A 13.5 kg battery, 330 × 168 × 210, must slide sideways out of a robot by hand and lock in place when home. With x from the robot's middle, y from the battery's centreline and z from the running surface, the tray slides in toward +x on two strips 20 wide at y ±62, from x −268 to 200; guides at y ±90 to ±96 have their underside at z 3.5 and end in stops at x 192.2, and the doorway is 200 wide up to z 28 and 184 above. M6 locking screws stand at x −228, y ±62, a strap over the battery is held by M5 screws at x ±182, y 0, two catch pieces with tabs 15 × 3 are welded on below at x −7.5, y ±30, and a closed door leaves room out to x −293; 50 trays are needed a year.

The tray is a shallow open box with a grip, so it is laser-cut and folded from one sheet of 2 mm DC01. Between the strips, 132 N over 124 mm gives 2 N m, or 9 MPa.

- **Box:** 170 inside, 1 mm a side round the battery, with walls up to z 22. At 174 outside it passes the doorway.
- **Nose:** the leading edge is turned up by 20°, so it rides onto the strips instead of butting against them.
- **Wings:** near the nose the floor widens to ±94.5, under the guides and 1.5 below them. Their edges are swept at 45° and meet the stops at home with 0.2 to spare.
- **Grip:** the outer end stands up 52 and has a 90 × 26 hand slot. Sharp laser-cut edges can cut the fingers that pull and lift there, so those of the slot and the grip's top are broken by 0.5 on both sides before the tray is folded.
- **Holes:** the locking holes are slotted 2 mm along x to take up tolerance. The strap's holes take pressed-in nuts, and two slots place the catches for welding.

CAD program (build123d, mm):

```python
"""Battery tray, drawn at its place in the robot: the battery's centreline is at y 43, and the running surface at z 64."""

import math
from build123d import *

CLEAR = {3: 3.4, 4: 4.5, 5: 5.5, 6: 6.6, 8: 9, 10: 11}  # ISO 273 medium
CLINCH_HOLE = {3: 4.2, 5: 6.4, 6: 8.75}
BATTERY_Y, BATTERY_SIZE = 43, (330, 168, 210)
PAN_Z = 55
PAN_T = 3
TAB_PLAY = 0.1
STRIP = (20, 6)
STRIP_Y = (BATTERY_Y - 62, BATTERY_Y + 62)
TRAY_T, TRAY_X, TRAY_LIP, TRAY_GRIP, TRAY_LOCK_X = 2, (-252, 208), 22, 52, -228
GRIP_BREAK = 0.5  # chamfer on the hand slot and the grip's top, where bare fingers pull and lift
SKI_L, SKI_ANGLE = 22, 20  # the tray's nose is turned up, and rides onto the strips
TRAY_WING_X, TRAY_WING_Y, TRAY_WING_BACK = 205, 94.5, 169  # its wings are swept back at 45 degrees, and run under the guides
CATCH, CATCH_T, CATCH_TAB, CATCH_X = (35, 4.5), 3, 15, -25  # wedges under the tray meet two screw heads when it is drawn 230, and are lifted over them
CATCH_Y = (BATTERY_Y - 30, BATTERY_Y + 30)
TRAY_Z = PAN_Z + PAN_T + STRIP[1]
BATTERY_Z = TRAY_Z + TRAY_T
STRAP_SCREW_X = 182
BATTERY_PLAY = 1
TRAY_HALF = BATTERY_SIZE[1] / 2 + BATTERY_PLAY
TRAY_FLOOR = TRAY_HALF - 8  # half the width of the tray beyond the battery


def sin(degrees):
    return math.sin(math.radians(degrees))


def cos(degrees):
    return math.cos(math.radians(degrees))


def rounded(points, radii):
    """A polygon with rounded corners; one radius for all, or one for each."""
    radii = radii if isinstance(radii, (list, tuple)) else [radii] * len(points)
    face = Face(Wire.make_polygon(points))
    if face.normal_at().Z < 0:
        face = Face(Wire.make_polygon(points[::-1]))
    for point, radius in zip(points, radii):
        if radius:
            face = face.fillet_2d(radius, [face.vertices().sort_by_distance(point)[0]])
    return face


def bent(points, t, radii):
    """The section of a folded sheet that lies to the left of the points; radii are inside."""
    points = [Vector(p) for p in points]
    radii = radii if isinstance(radii, (list, tuple)) else [radii] * (len(points) - 2)
    ways = [(b - a).normalized() for a, b in zip(points, points[1:])]
    lefts = [Vector(-w.Y, w.X) for w in ways]
    other = [p + (a + b) * (t / (1 + a.dot(b))) for p, a, b in zip(points, [lefts[0], *lefts], [*lefts, lefts[-1]])]
    outer = [a.cross(b).Z > 0 for a, b in zip(ways, ways[1:])]
    near = [0, *(r + t * o for r, o in zip(radii, outer)), 0]
    far = [0, *(r + t * (not o) for r, o in zip(radii, outer)), 0]
    return rounded(points + other[::-1], near + far[::-1])


def at_x(x):
    """Sketch plane with y and z as its axes; it extrudes toward +x."""
    return Plane.YZ.offset(x)


def at_y(y):
    """Sketch plane with x and z as its axes; it extrudes toward -y."""
    return Plane.XZ.offset(-y)


def at_z(z):
    return Plane.XY.offset(z)


grip, nose = TRAY_X
ski = (nose + SKI_L * cos(SKI_ANGLE), TRAY_Z + SKI_L * sin(SKI_ANGLE))
wing = [(TRAY_WING_BACK, TRAY_WING_Y), (TRAY_WING_X - TRAY_WING_Y + TRAY_FLOOR, TRAY_WING_Y), (TRAY_WING_X, TRAY_FLOOR)]
with BuildPart() as tray:
    with BuildSketch(at_x(0)):
        add(bent([(BATTERY_Y + TRAY_HALF, TRAY_Z + TRAY_LIP), (BATTERY_Y + TRAY_HALF, BATTERY_Z), (BATTERY_Y - TRAY_HALF, BATTERY_Z), (BATTERY_Y - TRAY_HALF, TRAY_Z + TRAY_LIP)], TRAY_T, TRAY_T))
    extrude(amount=BATTERY_SIZE[0] / 2, both=True)
    with BuildSketch(at_y(BATTERY_Y)):
        add(bent([(grip, TRAY_Z + TRAY_GRIP), (grip, TRAY_Z), (nose, TRAY_Z), ski], TRAY_T, TRAY_T))
    extrude(amount=TRAY_FLOOR, both=True)
    with BuildSketch(at_z(TRAY_Z)):
        add(rounded([(x, BATTERY_Y + v) for x, v in wing] + [(x, BATTERY_Y - v) for x, v in wing[::-1]], [2, 2, 0, 0, 2, 2]))
    extrude(amount=TRAY_T)
    with BuildSketch(at_x(grip)):
        with Locations((BATTERY_Y, TRAY_Z + TRAY_GRIP - 24)):
            SlotOverall(90, 26)
    extrude(amount=TRAY_T, mode=Mode.SUBTRACT)
    held = [e for e in tray.edges() if (e @ 0.5).X < grip + 2 * TRAY_T and (e @ 0.5).Z > TRAY_Z + 3 * TRAY_T and e.bounding_box().size.Y > 1]
    chamfer(held, GRIP_BREAK)  # both sides of the sheet, broken before it is folded
    with BuildSketch(at_z(TRAY_Z)):
        with Locations([(s * STRAP_SCREW_X, BATTERY_Y) for s in (-1, 1)]):
            Circle(CLINCH_HOLE[5] / 2)
        with Locations([(TRAY_LOCK_X, y) for y in STRIP_Y]):
            SlotOverall(CLEAR[6] + 2, CLEAR[6])
        with Locations([(CATCH_X + CATCH[0] / 2, y) for y in CATCH_Y]):
            Rectangle(CATCH_TAB + 2 * TAB_PLAY, CATCH_T + 2 * TAB_PLAY)
    extrude(amount=TRAY_T, mode=Mode.SUBTRACT)

result = tray.part
```
